When this robot drives into a wall it can push with 588 N, and at a corner nearly all of that may reach one side. One bracket on each side takes the push from a steel bar behind the plastic bumper up to the chassis.

Datum: the chassis underside, and the bracket's outer face, which is upright and runs along the robot. The chassis has four M5 threads, 27 and 42 mm inward of that face and 36 mm apart along the robot. The bumper rests on the outer face and is held by two M5 screws, 41 and 98 mm down, in line with the front pair of threads. The bar is 12.7 mm thick, up to 13.5 as rolled. It meets the inner face at mid-length, centred 133 mm down. Nothing may hang lower than 148 mm.

Wet floor below. We want one shape for left and right, 3,000 a year.

The push comes along the robot, so I stand the plate in that direction and load it on edge. An angle of 4.76 mm mild steel, 58 mm wide, has a foot under the chassis and a web hanging 146 mm down. If one bracket takes the whole 588 N at 133 mm, that is 78 N m, and the web sees about 29 MPa. Laid flat, it would see some 360 MPa. The foot, which twists between web and screws, is to be tested.

For one shape on both sides, the bumper's M5 threads are repeated in two columns 36 mm apart. Turned round for the other side, the bracket still has a pair at the front.

A slot takes a tab on the bar for welding. It is sized for the thickest plate that the mill may deliver, and leaves about 6 mm of metal beneath it.

The piece is laser cut, tapped and bent once, and small enough to tumble. Powder coat follows the welding.

The model, in CadQuery:

```python
"""Bumper bracket."""

import cadquery as cq

SIDES = (-1, 1)
PLATE = 4.76
THICK = 12.7
THICK_OVER = 0.8  # the hot-rolled 1/2 inch plate may be this much thicker
PLATE_R = 6
CLEAR = {3: 3.4, 4: 4.5, 5: 5.5, 6: 6.6, 8: 9}
TAB = 14
TAB_PLAY = 0.25
FOOT_Z = 209
WELL_ZS = (163, 106)
UNDER_Z = FOOT_Z - PLATE
BUMPER_BAR_Z = 65
BUMPER_BRACKET_W, BUMPER_BRACKET_H, BUMPER_BRACKET_PITCH = 58, 146, 36  # two columns of holes, so that one bracket serves both sides

BRACKET_HOLES = (-27, -42)
BUMPER_COLUMNS = [side * BUMPER_BRACKET_PITCH / 2 for side in SIDES]


def angle_bracket(drops, d, width, height, columns=(0,)):
    """Its foot is screwed under the chassis; its web hangs down from y = 0, with a hole at each drop in each column."""
    return (
        cq.Workplane("YZ")
        .polyline([(0, -height), (0, 0), (-51, 0), (-51, -PLATE), (-PLATE, -PLATE), (-PLATE, -height)])
        .close()
        .extrude(width / 2, both=True)
        .edges(cq.selectors.NearestToPointSelector((0, -PLATE, -PLATE)))
        .fillet(PLATE_R)
        .edges("|X and >Y and >Z")
        .fillet(PLATE_R + PLATE)
        .copyWorkplane(cq.Workplane("XY"))
        .pushPoints([(u, v) for u in columns for v in BRACKET_HOLES])
        .circle(CLEAR[5] / 2)
        .cutBlind(-PLATE - 1)
        .copyWorkplane(cq.Workplane("XZ"))
        .pushPoints([(u, -drop) for u in columns for drop in drops])
        .circle(d / 2)
        .cutBlind(PLATE + 1)
    )


bracket = angle_bracket([UNDER_Z - z for z in WELL_ZS], 5, BUMPER_BRACKET_W, BUMPER_BRACKET_H, BUMPER_COLUMNS)
bracket = (
    bracket.copyWorkplane(cq.Workplane("XZ"))
    .center(0, BUMPER_BAR_Z + THICK / 2 - UNDER_Z)
    .rect(TAB + TAB_PLAY, THICK + THICK_OVER + TAB_PLAY)
    .cutBlind(PLATE + 1)
)

result = bracket
```
